Two nylon walls, an inner socket against the wearer's skin and an outer shell, are screwed together from outside with M4 x 8 button-head screws. Please design the nut for the two deeper places.

Measured inward from the seat of the screw's head, the shell ends at 3.4 mm and the nut's skin-side face may lie at 9.7 mm, just under the skin side of the socket. The holes in both walls will be made to suit your nut, in a post of 10 mm diameter. It goes in from the skin side.

A bag on the hand pulls the walls past each other with 25 N at each screw. Nylon creeps, so the screw must not be able to crush it. Expect sweat every day. We need 300 a year.

A plain nut would leave the screw's thread to carry the side load in soft nylon. I give this one a 6 mm barrel that passes through the socket and on into the shell, so it dowels both walls. It reaches 3.3 mm into the shell, where 25 N over 6 x 3.3 mm is 1.3 MPa.

The whole nut is 9.6 mm long. That ends 0.1 mm short of the head's seat, so the screw draws the walls together by that much and then bottoms on metal. An 8 mm flange, 1.4 mm thick, takes the pull on the skin side, and its rim is chamfered 0.4 mm. The M4 thread runs right through.

With a smooth barrel and a round flange, only friction in nylon would keep the nut from turning with the screw. So the barrel has a straight knurl of 1 mm pitch, 6.4 mm over its crests and 3.6 mm long from the flange on, which bites 0.2 mm deep all round a 5.95 mm hole in the socket. The barrel runs 4.9 mm through the socket, so the knurl stops 1.3 mm short of the shell.

It is turned from 316L stainless bar, which stands up to sweat if it is kept clean. 303 would cut more freely, but its sulphides make it pit in sweat and give off too much nickel for a face that lies so near the skin.

The part in build123d (millimetres):

```python
"""Flat nut. Z starts at its skin-side face and runs outward, to the screw's head."""

from build123d import *

LEAD = 0.3  # lead-in chamfers
LONG_NUT = 9.6
NUT_D = 8
NUT_FLANGE = 1.4
NUT_BARREL_D = 6
KNURL_D, KNURL_LENGTH = 6.4, 3.6  # over the crests that rolling raises, and from the flange on
KNURL_GROOVES, KNURL_GROOVE = 19, 0.65  # 1 mm pitch round the barrel; each groove is the corner of a square with this side


def outline(corners):
    """Diameter and height round a turned section. A third number chamfers that corner."""
    points = []
    for k, (d, z, *edge) in enumerate(corners):
        here = Vector(d / 2, z)
        beside = [Vector(c[0] / 2, c[1]) for c in (corners[k - 1], corners[(k + 1) % len(corners)])]
        points += [here + (p - here).normalized() * edge[0] for p in beside] if edge and edge[0] else [here]
    return [(p.X, p.Y) for p in points]


def section(corners):
    return Face(Wire.make_polygon([(r, 0, z) for r, z in outline(corners)]))


def nut_section(length):
    """A flat nut's barrel dowels both walls, and the screw's head bottoms on it. The knurl keeps it from turning in the socket."""
    knurl_end = NUT_FLANGE + KNURL_LENGTH
    return [(4, 0), (NUT_D, 0, 0.4), (NUT_D, NUT_FLANGE), (KNURL_D, NUT_FLANGE), (KNURL_D, knurl_end), (NUT_BARREL_D, knurl_end),
            (NUT_BARREL_D, length, LEAD), (4, length)]


corners = nut_section(LONG_NUT)

with BuildPart() as piece:
    revolve(section(corners), Axis.Z)
    with BuildSketch(Plane.XY.offset(NUT_FLANGE)):
        with PolarLocations(KNURL_D / 2, KNURL_GROOVES):
            Rectangle(KNURL_GROOVE, KNURL_GROOVE, rotation=45)
    extrude(amount=KNURL_LENGTH, mode=Mode.SUBTRACT)

result = piece.part
```
